Behind the tinted window of a laboratory shaker sit two LED displays and four state lamps. This part keeps all other light from the board in. Positions are from the window's middle.

- Lies with the window in a panel pocket 106.4 x 26.9 mm and 0.75 mm deep. The window is 106 x 26.5 x 0.5 mm and must end flush.
- The pocket's floor has two openings of 48 x 18 mm, centred at x = ±26 mm. The floor round them is free for bonding, and the window is bonded on top.
- The lit digits cover 37.5 x 10.2 mm each, centred at x = ±23 mm and 1 mm behind the window. They must be whole when seen from 45° aside.
- The lamps are at x = ±47, y = ±4 mm and must show as separate dots.
- No load. 2,000 a year.

The pocket leaves 0.25 mm under the window, and the film shares this with 0.05 mm of adhesive on each face. A film of the full 0.25 mm would make the window stand 0.1 mm proud instead of flush. The film is therefore 0.125 mm thick; with its adhesive it takes 0.225 mm, and the window lies 0.025 mm below the pocket's edge, which passes as flush. I have it die-cut from black polycarbonate, which is opaque and gives all the openings in one blank. The outline equals the window's, 106 x 26.5 mm, so both drop into the pocket with 0.2 mm of play on each side.

Two openings of 40 x 13 mm frame the digits. They leave about 1.2 mm at the ends and 1.4 mm above and below. Seen from 45°, digits 1 mm behind the window shift by about 1 mm, so the frame doesn't cut them.

Each lamp gets its own 2.5 mm hole. A web of 2.75 mm stays between it and the digits' opening, so that lamp and digits read apart. Outside the panel's openings the film is left whole, 3 mm wide at the ends and 4.25 mm above and below, for the adhesive on both faces.

The part in CadQuery (millimetres):

```python
"""Light mask. Keeps stray light in: only the digits and the four state lamps shine through."""

import cadquery as cq

WINDOW = (106, 26.5)
MASK_T = 0.125  # the film alone; 0.05 of adhesive on each face adds to it
DIGITS = (40, 13)
DIGITS_X = 23
LAMP_D = 2.5
LAMPS = [(x, y) for x in (-47, 47) for y in (4, -4)]


def plate(size, corner, thickness, holes, middle=(0, 0)):
    """A flat rectangle with round corners, and holes as {diameter: places}."""
    flat = (
        cq.Workplane("XY")
        .center(*middle)
        .rect(*size)
        .extrude(thickness)
        .edges("|Z")
        .fillet(corner)
    )
    for d, places in holes.items():
        flat = flat.cut(
            cq.Workplane("XY").pushPoints(places).circle(d / 2).extrude(thickness)
        )
    return flat


digits = (
    cq.Workplane("XY")
    .pushPoints([(-DIGITS_X, 0), (DIGITS_X, 0)])
    .rect(*DIGITS)
    .extrude(MASK_T)
    .edges("|Z")
    .fillet(0.5)
)

mask = plate(WINDOW, 0.5, MASK_T, {LAMP_D: LAMPS}).cut(digits)

result = mask
```
